- Closes one corner of a mobile robot's welded chassis, behind a slot that runs round the body. Used at two opposite corners.
- Coordinates from the robot's centre on the floor: x to the side, y to the rear, z up. This corner is at +x, −y.
- Outer faces at x = 371 and y = −512. It meets a bulkhead at y = −155 and a lengthwise wall at x = 175.
- Height available: z = 150 to 292.
- One or two cross webs welded inside bring up to 1.2 kN vertically.
- Side face, one corner only: main switch for a 22.3 mm panel hole to IEC 60947-5-1, at y = −238, z = 242; it must not turn.
- End face, z = 218: M12 antenna at x = 270 (switch corner only) and a plastic hood's M4 screws at x = 252 and 288. A door's M5 screw at x = 188, z = 178.
- Indoors, dusty. 600 a year.

Two faces at a right angle with light loads suit one bent sheet. I use 3 mm S235, laser-cut and bent once with a 3 mm inner radius, because it is welded to its neighbours. The webs' 1.2 kN is small for a wall 142 mm high.

The legs are 357 and 196 mm long and end where the bulkhead and the lengthwise wall begin, so the welds lie along plain edges.

The laser cuts every opening in the flat: 12.4 for the antenna, 4.5 for the hood's screws, 5.5 for the door's. The switch hole has a 3.4 mm wide notch above it that takes the switch's key, so turning the handle cannot turn the body. Both corners get the same piece, and the second simply leaves the switch and antenna holes unused.

The model, in FreeCAD:

```python
"""Plain corner wall."""

import math
import FreeCAD as App
import Part
from FreeCAD import Vector

SLOT_LOW = 150
SLOT_HIGH = 200
NOTCH_Z = 236
SWITCH_Y = -238
SWITCH_Z = 242
PLATE_T = 5
WALL_X = 170
BULKHEAD_Y = 150
SLOT_X = 371
SLOT_Y = 512
SLOT_T = 3
SLOT_TOP = 292
DOOR_SCREW = (188, 178)
HOOD_SCREWS = (252, 288)
PANEL_HOLE = 22.3
CLEAR = {3: 3.4, 4: 4.5, 5: 5.5, 6: 6.6, 8: 9}
RIGHT = Vector(1, 0, 0)
REAR = Vector(0, 1, 0)

HOOD_Z = (SLOT_HIGH + NOTCH_Z) / 2


def corner_wall():
    """The back of the scanner slot at one corner."""
    radius = 3
    end_x = WALL_X + PLATE_T
    end_y = -(BULKHEAD_Y + PLATE_T)
    bend_x = SLOT_X - SLOT_T - radius
    bend_y = -SLOT_Y + SLOT_T + radius

    def bend(r):
        d = r * math.sqrt(0.5)
        return Part.Arc(
            Vector(bend_x, bend_y - r, SLOT_LOW),
            Vector(bend_x + d, bend_y - d, SLOT_LOW),
            Vector(bend_x + r, bend_y, SLOT_LOW),
        ).toShape()

    def line(x1, y1, x2, y2):
        return Part.LineSegment(Vector(x1, y1, SLOT_LOW), Vector(x2, y2, SLOT_LOW)).toShape()

    outer_y = -SLOT_Y
    inner_y = -SLOT_Y + SLOT_T
    inner_x = SLOT_X - SLOT_T
    edges = [
        line(end_x, outer_y, bend_x, outer_y),
        bend(radius + SLOT_T),
        line(SLOT_X, bend_y, SLOT_X, end_y),
        line(SLOT_X, end_y, inner_x, end_y),
        line(inner_x, end_y, inner_x, bend_y),
        bend(radius),
        line(bend_x, inner_y, end_x, inner_y),
        line(end_x, inner_y, end_x, outer_y),
    ]
    profile = Part.Face(Part.Wire(edges))
    wall = profile.extrude(Vector(0, 0, SLOT_TOP - SLOT_LOW))

    holes = [(x, HOOD_Z, CLEAR[4]) for x in HOOD_SCREWS]
    holes.append((sum(HOOD_SCREWS) / 2, HOOD_Z, 12.4))
    holes.append((DOOR_SCREW[0], DOOR_SCREW[1], CLEAR[5]))
    for x, z, d in holes:
        wall = wall.cut(Part.makeCylinder(d / 2, SLOT_T, Vector(x, -SLOT_Y, z), REAR))
    return wall


def make_plain_corner_wall():
    wall = corner_wall()
    wall = wall.cut(Part.makeCylinder(PANEL_HOLE / 2, SLOT_T, Vector(SLOT_X - SLOT_T, SWITCH_Y, SWITCH_Z), RIGHT))
    wall = wall.cut(Part.makeBox(SLOT_T, 3.4, 13.1, Vector(SLOT_X - SLOT_T, SWITCH_Y - 1.7, SWITCH_Z)))  # IEC 60947-5-1 notch: the switch cannot turn
    return wall.removeSplitter()


result = make_plain_corner_wall()
Part.show(result)
```
